Each arm of the drone is clamped in a metal block, and a 12 mm hole in either side of the block lets an inspector see the carbon tube. Please design the cover that closes that hole. It lies in a flat recess 42 mm long, 36 mm high and 6 mm deep, with 3.5 mm corners and the hole at its centre. Two M3 threads, 4.5 mm deep, stand 13 mm above and below the centre. Nothing may project from the recess, heads of screws included, because the craft is carried by its arms. Rain and spray reach it; it carries no load. Five arms with two sides each make 1,000 a year.

A flat plate is all that the hole needs. I cut it by laser from 2.5 mm 6061 sheet, tumble it and anodise it against the wet.

It is 34 mm high, which leaves 1 mm above and below in the recess, and 26 mm long, so it covers the 12 mm hole by 7 mm each way. The recess is longer than that, which leaves room for a fingernail at either end. The corners have 9 mm radii. They stay clear of the recess's own corners and still leave 2.3 mm of metal beyond the screw holes.

The holes are 3.4 mm, 26 mm apart. A button head 1.65 mm high on the plate comes to 4.15 mm, well inside the 6 mm recess. A 6 mm screw enters the thread by 3.5 mm and doesn't bottom. The plate is symmetrical, so it can't be fitted the wrong way round.

CAD program (OpenSCAD, mm):

```openscad
// Root cover.

$fn = 96;

CLEAR_3 = 3.4;
ROOT_COVER_SIZE = [26, 34];
ROOT_COVER_R = 9;
ROOT_COVER_T = 2.5;
ROOT_COVER_SCREW = 13;
SIDES = [1, -1];

ROOT_COVER_SCREWS = [for (s = SIDES) [0, s * ROOT_COVER_SCREW]];

module deck_holes(places, d) {
    for (p = places)
        translate(p)
            circle(d = d);
}

module root_cover() {
    linear_extrude(ROOT_COVER_T)
        difference() {
            offset(r = ROOT_COVER_R)
                offset(delta = -ROOT_COVER_R)
                    square(ROOT_COVER_SIZE, center = true);
            deck_holes(ROOT_COVER_SCREWS, CLEAR_3);
        }
}

root_cover();
```
